On a valve's ISO 5211 F05 flange (78 mm across, 35 mm register 3.5 mm deep, four M6 bolts on 50 mm reaching 7.9 mm up), this part carries a hand-driven worm gear outdoors, on 3,000 valves a year. From the stem's axis and the flange's face, the toothed quadrant, 36 mm in radius, turns on a 23.9 mm journal, which carries an O-ring, with its shoulder at 18 mm; M8 screws stop it 28 mm to either side, 44 mm up; and the 40 x 31 mm worm lies crosswise, 47.5 mm behind and 33 mm up, between 28 x 9 mm thrust bearings, on a 15 mm shaft with 21 x 10 mm bushes, a 26 x 7 mm seal and a 26 x 6.5 mm cap. A cover at 60 mm, on a gasket squeezed to 0.4 mm, is the quadrant's upper bearing, located by 4 mm dowels 46 mm to each side and held by four M5 screws; a hard pull puts 7.6 kN along the worm and 9.2 kN on one stop.

The hard pull bends the floor and the bearing walls, so I choose ductile iron, which yields where grey iron would crack. It is sand cast with an open top so that the hollow draws. Walls are cast at least 4 mm thick and the floor 4.5 mm, enough for the iron to run.

Everything that must line up is bored: the 24 mm quadrant bearing, and on the worm's axis 29 mm seats for the thrust bearings, then 21 mm for the bushes and 26 mm for seal and cap. The bushes guide the shaft, so the thrust bearings keep 0.5 mm of room all round.

A flat block at the front has a tapped hole about 25 mm long for each stop screw, deep enough to hide the screw's end. The flange bolts end blind in arms of the quadrant's step, so no rain follows them. Corner bosses take the cover screws, and two more take the dowels. Paint covers the outside.

The part in build123d (millimetres):

```python
"""Gear housing."""

import math
from build123d import *

DRAFT = 1  # degrees, on the sand castings
PLAY = 0.05
FLANGE_D = 78
BOLT_CIRCLE = 50
SPIGOT_D = 35
SPIGOT_H = 3
MODULE = 2
TEETH = 34
WORM_PITCH_D = 27
WORM_L = 40
WORM_Z = 33
PITCH_R = MODULE * TEETH / 2
WORM_Y = PITCH_R + WORM_PITCH_D / 2
CASE_D, CASE_FROM, CASE_FLOOR, CASE_TOP, CASE_WALL = 104, 7.5, 12, 59.6, 4.4
BLOCK_W, BLOCK_Y, BLOCK_FROM, BLOCK_TOP = 75.5, 52.6, 12, 52
STOP_X, STOP_Z, STOP_THREAD, STOP_SINK = 28, 44, 8, 9
STOP_FACE = BLOCK_Y - (STOP_Z - WORM_Z) * math.tan(math.radians(DRAFT))
BACK_W, BACK_Y, BARREL_D, BARREL_X = 59, 70, 34, 47.5  # the worm's chamber and bearing bosses
BAY_W, BAY_Y, POCKET_W = 44, 26.5, 50  # the hollow between the four corner bosses
SHAFT_BUSH = (15, 21, 10)  # pressed in from outside, flush with the floor of the seal's seat
THRUST_H = 9
THRUST_SEAT = 29
SEAL_D = 26
SEAL_X = 39.5
SEAL_LEAD = 30
WORM_PLAY = 0.2
THRUST_X = (WORM_L + WORM_PLAY) / 2 + THRUST_H
STEP_D, STEP_Z, LEAD_IN = 34, 18, 0.8  # the quadrant stands on this boss; its O-ring enters over a chamfer
BOLT_THREAD, BOLT_DEPTH, BOLT_BOSS_TOP = 6, 12.5, 16  # the flange bolts end blind, in arms of that boss
RELIEF, BOLT_BOSS_W = (20, 34.5), 12  # pockets in the underside
COVER_SCREWS = [(-29, -35), (29, -35), (31.5, 32.5), (-31.5, 32.5)]
COVER_TAP_DEPTH = 10
DOWELS = [(-46, 0), (46, 0)]
DOWEL_D = 4
DOWEL_BOSS = 11
DOWEL_DEPTH = 8.5
FOOT_JOURNAL = 24


def turned(*profile):
    """A solid of revolution about z, from (radius, z) corners."""
    with BuildPart() as solid:
        with BuildSketch(Plane.XZ):
            Polygon(*profile, align=None)
        revolve(axis=Axis.Z)
    return solid.part


def rod(d, z0, z1):
    return turned((0, z0), (d / 2, z0), (d / 2, z1), (0, z1))


def drilled(d, z0, z1, core=None, point=140):
    """A blind hole from z0 down to z1, with the point of its drill; core is the drill, if a tap or reamer follows it."""
    r = (core or d) / 2
    return turned((0, z0), (d / 2, z0), (d / 2, z1), *[(r, z1)] * (r < d / 2), (0, z1 - r / math.tan(math.radians(point / 2))))


def lead_in(d, z, way):
    """The chamfer at the mouth of a bore that runs that way from z."""
    return turned((0, z), (d / 2 + LEAD_IN, z), (d / 2, z + way * LEAD_IN), (0, z + way * LEAD_IN))


def around(circle, count=4, start=45):
    """(x, y) of the holes on a circle of that diameter."""
    return [tuple(Vector(circle / 2, 0).rotate(Axis.Z, start + 360 * k / count))[:2] for k in range(count)]


def both_faces(*half):
    """A solid of revolution about y, the same on both sides of y = 0, from its (radius, y) corners on one side."""
    return turned(*[(r, -y) for r, y in half[::-1] if y], *half).rotate(Axis.X, 90)


def case_outline(z):
    """Round the housing at that height."""
    lean = (z - WORM_Z) * math.tan(math.radians(DRAFT))
    with BuildSketch() as outline:
        Circle(CASE_D / 2 - lean)
        Rectangle(BACK_W - 2 * lean, BACK_Y - lean, align=(Align.CENTER, Align.MIN))
        fillet(outline.vertices().group_by(Axis.Y)[-1], 9 - lean)
        fillet(outline.vertices().filter_by(lambda v: 1 < v.Y < CASE_D / 2), 5 + lean)
    return outline.sketch


def case_hollow():
    """The housing's mouth: room for quadrant and worm, between four corner bosses and two for the dowels."""
    wall = CASE_WALL + (CASE_TOP - WORM_Z) * math.tan(math.radians(DRAFT))
    with BuildSketch() as hollow:
        Rectangle(CASE_D, 2 * BAY_Y)
        Rectangle(BAY_W, CASE_D, align=(Align.CENTER, Align.MAX))
        Circle(CASE_D / 2 - wall, mode=Mode.INTERSECT)
        Rectangle(POCKET_W, BACK_Y - wall, align=(Align.CENTER, Align.MIN))
        with Locations(DOWELS):
            Circle(DOWEL_BOSS / 2, mode=Mode.SUBTRACT)
        fillet(hollow.vertices().filter_by(lambda v: abs(v.Y) > 1 and abs(v.X) > 1), 4.5)
    return hollow.sketch


def tower(outline, bottom, top, edge):
    """An outline at the housing's parting, on the worm's axis, drawn up and down with draft."""
    with BuildPart() as solid:
        for end in (bottom, top):
            extrude(outline.moved(Pos(0, 0, WORM_Z)), end - WORM_Z, taper=DRAFT)
        fillet(solid.faces().sort_by(Axis.Z)[0].edges(), edge)
    return solid.part


def housing_outside(stock=0):
    """Stock lies on the top and the foot."""
    with BuildSketch() as plan:
        RectangleRounded(BLOCK_W, BLOCK_Y, 2.5, align=(Align.CENTER, Align.MAX))
    with BuildPart() as block:  # carries the stop screws
        add(tower(plan.sketch, BLOCK_FROM, BLOCK_TOP, 1.8))
        fillet(block.faces().sort_by(Axis.Z)[-1].edges(), 1.5)
    with BuildPart() as housing:
        add(tower(case_outline(WORM_Z), CASE_FROM, CASE_TOP + stock, 3.5))
        with Locations((0, WORM_Y, WORM_Z)):  # the bearing bosses, their ends coned for draft
            Cylinder(BARREL_D / 2, 2 * (BARREL_X - 0.3), rotation=(0, 90, 0))
            fillet(housing.edges(Select.NEW), 2)
            add(both_faces((BARREL_D / 2, BARREL_X - 0.3), (0, BARREL_X + 0.8)), rotation=(0, 0, 90))
        fillet(housing.edges().filter_by(GeomType.CIRCLE).filter_by(lambda e: abs(e.arc_center.X) > BARREL_X - 1 and e.radius > BARREL_D / 3), 1)
        add(block.part)
        add(turned((0, -stock), (FLANGE_D / 2, -stock), (FLANGE_D / 2 + 0.3, CASE_FROM), (0, CASE_FROM)))
        fillet(housing.faces().filter_by(GeomType.CONE).sort_by(Axis.Z)[0].edges().sort_by(Axis.Z)[-1], 2.5)
        with BuildSketch(Plane.XY.offset(-stock)) as pockets:
            Circle(RELIEF[1])
            Circle(RELIEF[0], mode=Mode.SUBTRACT)
            with PolarLocations(BOLT_CIRCLE / 2, 4, 45):
                Rectangle(FLANGE_D / 2, BOLT_BOSS_W, mode=Mode.SUBTRACT)
            fillet(pockets.vertices(), 3)
        extrude(amount=CASE_FROM + stock, taper=2 * DRAFT, mode=Mode.SUBTRACT)
        fillet(housing.edges(Select.LAST).group_by(Axis.Z)[-1], 2)
    return housing.part


def housing_room(stock=0):
    """The hollow; stock lies on the quadrant's step."""
    with BuildPart() as room:
        extrude(case_hollow().moved(Pos(0, 0, CASE_TOP)), CASE_FLOOR - CASE_TOP, taper=DRAFT)
        with BuildSketch(Plane.XY.offset(CASE_FLOOR)) as arms:
            Circle(STEP_D / 2 + 0.5)
            for angle in (45, -45):
                SlotCenterToCenter(BOLT_CIRCLE, BOLT_BOSS_W, rotation=angle)
            fillet(arms.vertices().filter_by(lambda v: math.hypot(v.X, v.Y) < STEP_D / 2 + 1 and min(abs(v.X), abs(v.Y)) > 1), 3)
        extrude(amount=BOLT_BOSS_TOP - CASE_FLOOR, taper=DRAFT, mode=Mode.SUBTRACT)
        fillet(room.faces().sort_by(Axis.Z)[0].edges(), 2)
        add(turned((0, CASE_FLOOR), (STEP_D / 2 + 0.3, CASE_FLOOR), (STEP_D / 2, STEP_Z + stock), (0, STEP_Z + stock)), mode=Mode.SUBTRACT)
    return room.part


mouth = BARREL_X - 1
with BuildPart() as housing:
    add(housing_outside())
    add(housing_room(), mode=Mode.SUBTRACT)
    add(rod(SPIGOT_D - 2 * PLAY, -SPIGOT_H, 0))
    add([rod(FOOT_JOURNAL, -SPIGOT_H, STEP_Z), lead_in(FOOT_JOURNAL, STEP_Z, -1)], mode=Mode.SUBTRACT)
    with Locations(around(BOLT_CIRCLE)):
        add(drilled(BOLT_THREAD, 0, -BOLT_DEPTH, 5).mirror(Plane.XY), mode=Mode.SUBTRACT)
    with Locations(COVER_SCREWS):
        add(drilled(5, CASE_TOP, CASE_TOP - COVER_TAP_DEPTH, 4.2), mode=Mode.SUBTRACT)
    with Locations(DOWELS):
        add(drilled(DOWEL_D, CASE_TOP, CASE_TOP - DOWEL_DEPTH), mode=Mode.SUBTRACT)
    with Locations(Location((0, WORM_Y, WORM_Z), (0, 0, 90))):
        add(both_faces((THRUST_SEAT / 2, THRUST_X), (SHAFT_BUSH[1] / 2, THRUST_X), (SHAFT_BUSH[1] / 2, SEAL_X), (SEAL_D / 2, SEAL_X),
                       (SEAL_D / 2, mouth), (SEAL_D / 2 + 2 * math.tan(math.radians(SEAL_LEAD)), mouth + 2), (0, mouth + 2)), mode=Mode.SUBTRACT)
    with Locations([Location((x, -STOP_FACE, STOP_Z), (90, 0, 0)) for x in (-STOP_X, STOP_X)]):
        add(turned((0, 1), (STOP_SINK / 2 + 1, 1), (STOP_THREAD / 2, (STOP_THREAD - STOP_SINK) / 2), (STOP_THREAD / 2, -30), (0, -30)), mode=Mode.SUBTRACT)

result = housing.part
```
